A robot's hollow forearm has a hand hole through which a fitter plugs in a motor. It needs a lid that keeps wood dust out and still lets the motor's two leads pass. The hole is 107 mm wide, in a flat machined boss 149 mm across, with four M5 threads on a 130 mm circle at 45 degrees to the arm. The leads, the thinner of which measures 5.4 mm, form a bundle 11.5 mm thick and end in round plugs of up to 28 mm. The lid is put over the plugs before they are connected, and comes off whenever the motor is changed. Nothing loads it but the pull of the leads. 200 a year.

A flat disc is enough, laser cut from 3 mm 6061-T6 and painted; it adds little to an arm where weight counts. At 148 mm across it covers the boss without standing over its edge, where a hose could catch.

The plugs decide the middle hole. A 32 mm hole is too small: the first plug passes, but the second has to pass beside the first one's lead. Even with the thinner lead there, that takes 28 + 5.4 = 33.4 mm, 1.4 mm more than such a hole has. So the hole is 40 mm wide, which lets a plug pass even beside the whole bundle (28 + 11.5 = 39.5 mm). A bought split grommet for a 40 mm hole then closes it round the 11.5 mm bundle. The hole's edge needs no groove, since the grommet snaps over the sheet.

Four 5.5 mm holes on the 130 mm circle take the screws and leave 6 mm of metal to the rim. With the hole central and the screws evenly spaced, the disc fits in any of four positions.

The model, in FreeCAD:

```python
"""Port cover."""

import math

import FreeCAD as App
import Part
from FreeCAD import Vector


def polar(r, angle):
    return r * math.cos(math.radians(angle)), r * math.sin(math.radians(angle))


def ring(circle, count, first=0):
    return [polar(circle / 2, first + k * 360 / count) for k in range(count)]


CLEARANCE = {3: 3.2, 4: 4.5, 5: 5.5, 6: 6.6, 8: 9, 10: 11, 12: 13.5, 16: 17.5, 20: 22, 24: 26}
MIDDLE = [(0, 0)]
PORT_SCREWS = ring(130, 4, 45)
PORT_COVER_D = 148
PORT_COVER_T = 3
GROMMET_HOLE = 40  # a plug of 28 passes beside the bundle of 11.5


def pierced(solid, *patterns):
    """The solid with round holes; each pattern is a diameter and its spots."""
    return solid.cut([Part.makeCylinder(d / 2, PORT_COVER_T + 2, Vector(x, y, -1)) for d, spots in patterns for x, y in spots])


def port_cover():
    disc = Part.makeCylinder(PORT_COVER_D / 2, PORT_COVER_T)
    return pierced(disc, (GROMMET_HOLE, MIDDLE), (CLEARANCE[5], PORT_SCREWS))


result = port_cover()
Part.show(result)
```
